One seal must hold air from both sides of a small piston. The tube's bore is 10 mm, polished and greased. The groove in the piston has a floor diameter of 5.4 and a width of 2, between lands of 9.4. The seal is stretched over a land to get in. The piston then enters the tube through a cone that opens to 11 mm at about 20° a side.

The piston may sit 0.05 mm off centre, and the seal must still touch all round. Air is 0.5 MPa in normal use, 0.7 at most and 1.05 in test. With no load the piston has to start at 0.16 MPa, which gives only 12.6 N, so friction matters as much as tightness. Speeds reach 500 mm/s, temperatures -10 to 60 °C.

Low friction and tightness pull against each other, so I keep the squeeze small and let the air add to it. The seal is moulded in NBR, which stretches over the 9.4 land and suits grease and the temperature range.

The outside is 10.4 in the 10 mm bore: 0.2 mm of squeeze a side, and still 0.15 on the far side when the piston sits 0.05 off centre. It is also smaller than the cone's 11 mm mouth, so it enters without being cut.

The section is the same from both sides, since air comes from both. A round bead, 1.5 across, touches the tube along a narrow line. A flat foot, 1.5 wide, stands on the 5.4 groove floor, and a 0.9 waist joins them. In the 2 mm groove this leaves 0.25 on each side for the air to reach in. Starting pressure has to be tested.

CAD program (CadQuery, mm):

```python
"""Piston seal. Two-way seal, at its free size: a round sealing bead on a flat foot, with a groove in each face."""

import math

import cadquery as cq

SEAL_GROOVE_D = 5.4
SEAL_OD, SEAL_W, SEAL_WAIST, SEAL_FOOT = 10.4, 1.5, 0.9, 0.8  # squeezed 0.2 a side, lightly enough to start at 0.16 MPa; the air presses it tighter

foot, bead = SEAL_GROOVE_D / 2, (SEAL_OD - SEAL_W) / 2
neck = bead - math.sqrt((SEAL_W / 2) ** 2 - (SEAL_WAIST / 2) ** 2)  # where the waist meets the bead

result = (
    cq.Workplane("XZ")
    .moveTo(foot, -SEAL_W / 2)
    .lineTo(foot + SEAL_FOOT, -SEAL_W / 2)
    .lineTo(foot + SEAL_FOOT, -SEAL_WAIST / 2)
    .lineTo(neck, -SEAL_WAIST / 2)
    .threePointArc((SEAL_OD / 2, 0), (neck, SEAL_WAIST / 2))
    .lineTo(foot + SEAL_FOOT, SEAL_WAIST / 2)
    .lineTo(foot + SEAL_FOOT, SEAL_W / 2)
    .lineTo(foot, SEAL_W / 2)
    .close()
    .revolve(360, (0, 0, 0), (0, 1, 0))
)
```
